- The tongue of a quarter-turn latch that keeps an enclosure's door shut.
- Datum: the latch's axis.
- It sits on the end of an 8 mm square shaft, under an M5 screw with a 15 mm washer, and must not slip round.
- It turns 90° and slides behind a keeper: a flat plate 22 mm wide that reaches from the side wall, 53.5 mm from the axis, in to 33.5 mm.
- A shoulder on the shaft leaves a gap of 0.5 mm between cam and keeper; the square beyond it is 3 mm long.
- A hand may pull the shut door with 50 N.
- Indoors, often opened, with fingers and air tubes nearby.
- Two per machine: 120 a year.

A flat tongue does this job, so it is cut by laser from 3 mm S235 sheet with its square hole, and needs no bending or machining. The hole is 8.2 mm, a loose fit that still drives.

The outline joins a 9 mm radius round the shaft to a 7 mm radius 42 mm away. The tip reaches 49 mm: it overlaps the keeper by 15.5 mm and clears the wall by 4.5 mm as it turns.

The weakest section is beside the square hole, where 9.8 mm of width remains. A 50 N pull at the keeper's edge gives 50 × 33.5 / 15.1 mm³ = 111 MPa, about half the steel's yield.

Tumbling takes off the cut edges, which would scratch the keeper, fingers and tubes. Zinc plating then protects it without the thickness of paint, which the sliding would rub off.

CAD program (OpenSCAD, mm):

```openscad
// Latch cam.

$fn = 96;

T3 = 3.04;
LATCH_IN = 55;

// The convex outline round the cam's two circles.
module outline() {
    hull() {
        circle(r = 9);
        translate([LATCH_IN - 13, 0]) circle(r = 7);
    }
}

linear_extrude(T3)
    difference() {
        outline();
        square(8.2, center = true);
    }
```
